An angler turns this by finger, from outside the rim of a fly reel, to set the brake. Clockwise must mean harder. Distances are from the reel's axis, outward along the screw.

- Rim: 3.5 mm hole from 36.8 to 39.5 mm, ending in a flat 8 mm across.
- Spool: its edge turns at 35.8 to 36.6 mm, 1.55 mm to one side of the screw's centre line.
- Follower: a nut 7.8 mm long that cannot turn. Its outer face travels from 33 mm in to 30.5 mm, which hardens the brake. It needs an outer stop and should take about five turns.
- Guide: a hook with 2.6 mm inside width, from 17.7 to 22.7 mm.
- Thrust collar: M2 thread, 3.2 mm long, bearing on the guide's inner end.

The follower pushes outward with up to 12 N, and the setting must not creep. Wet hands, wet reel; 1,200 a year.

The follower must move inward when the head turns clockwise, while the screw stays where it is. That calls for a left-hand thread. M3 × 0.5 covers the 2.5 mm in five turns, and its 3.4° lead angle locks itself under the follower's push.

From outside in, there is a 7.2 mm head with 52 serrations for wet fingers, then a 3.45 mm journal in the rim. A 2.3 mm waist follows, because the journal's own radius of 1.73 mm would hit the spool's edge. A 3.45 mm shoulder at 33 mm stops the follower. After the thread, a 2.4 mm stub runs in the guide, and a right-hand M2 end takes the collar.

The head sits 0.15 mm off the flat, which gives running play. Both threads have reliefs before their shoulders, so the tool can run out. It is turned from knurled nickel silver rod and polished, with no plating to wear off.

CAD program (CadQuery, mm):

```python
"""Regulator screw."""

import math

import cadquery as cq

CAGE_R = 40.5
RIM_R = 36.8
RUN_PLAY = 0.05
LOOSE_PLAY = 0.15
LEAD_IN = 0.3
SPOT_AT = 39.5
BUTTON_D, BUTTON_T, BUTTON_CROWN, SERRATIONS, SERRATION_DEPTH = 7.2, 1.7, 0.6, 52, 0.2
GUIDE_AT = 20.2
SCREW_D = 3
RELIEF_D, RELIEF_W, RIM_HOLE, STUB_D = 2.3, 1.3, 3.5, 2.4
WAIST_AT, WAIST_W = RIM_R + LEAD_IN, 2.5  # the waist clears the spool's edge, also with the head pressed in
THRUST_L = 3.2
END_RELIEF_D = 1.5
END_RELIEF_W = 0.9
GUIDE_W = 5
FOLLOWER_AT = 33
STUB_AT, THREAD_AT = GUIDE_AT - GUIDE_W / 2, GUIDE_AT + GUIDE_W / 2 + LEAD_IN
M2 = 2


def polar(radius, angle):
    return radius * math.cos(math.radians(angle)), radius * math.sin(math.radians(angle))


def make_screw_blank():
    """The regulator screw with a plain head; z counts from the reel's axis."""
    under, end = SPOT_AT + LOOSE_PLAY, STUB_AT - THRUST_L
    top = under + BUTTON_T + BUTTON_CROWN
    rim_r = (RIM_HOLE - RUN_PLAY) / 2
    crown_r = ((BUTTON_D / 2) ** 2 + BUTTON_CROWN**2) / (2 * BUTTON_CROWN)
    half = math.asin(BUTTON_D / 2 / crown_r) / 2
    return (
        cq.Workplane("XZ")
        .polyline([
            (0, end),
            (M2 / 2 - LEAD_IN, end),
            (M2 / 2, end + LEAD_IN),
            (M2 / 2, STUB_AT - END_RELIEF_W),
            (END_RELIEF_D / 2, STUB_AT - END_RELIEF_W),
            (END_RELIEF_D / 2, STUB_AT),
            (STUB_D / 2, STUB_AT),
            (STUB_D / 2, THREAD_AT),  # the thread's lead-in starts at the stub's diameter
            (SCREW_D / 2, THREAD_AT + LEAD_IN),
            (SCREW_D / 2, FOLLOWER_AT - RELIEF_W),
            (RELIEF_D / 2, FOLLOWER_AT - RELIEF_W),
            (RELIEF_D / 2, FOLLOWER_AT),
            (rim_r, FOLLOWER_AT),
            (rim_r, WAIST_AT - WAIST_W),
            (RELIEF_D / 2, WAIST_AT - WAIST_W),
            (RELIEF_D / 2, WAIST_AT),
            (rim_r, WAIST_AT),
            (rim_r, under),
            (BUTTON_D / 2 - LEAD_IN, under),
            (BUTTON_D / 2, under + LEAD_IN),
            (BUTTON_D / 2, under + BUTTON_T),
        ])
        .threePointArc((crown_r * math.sin(half), top - crown_r * (1 - math.cos(half))), (0, top))
        .close()
        .revolve(360, (0, 0), (0, 1))
    )


def serrations():
    return [polar(BUTTON_D / 2 - k % 2 * SERRATION_DEPTH, 180 * k / SERRATIONS) for k in range(2 * SERRATIONS)]


result = make_screw_blank().intersect(
    cq.Workplane("XY").polyline(serrations()).close().extrude(2 * CAGE_R)
)
```
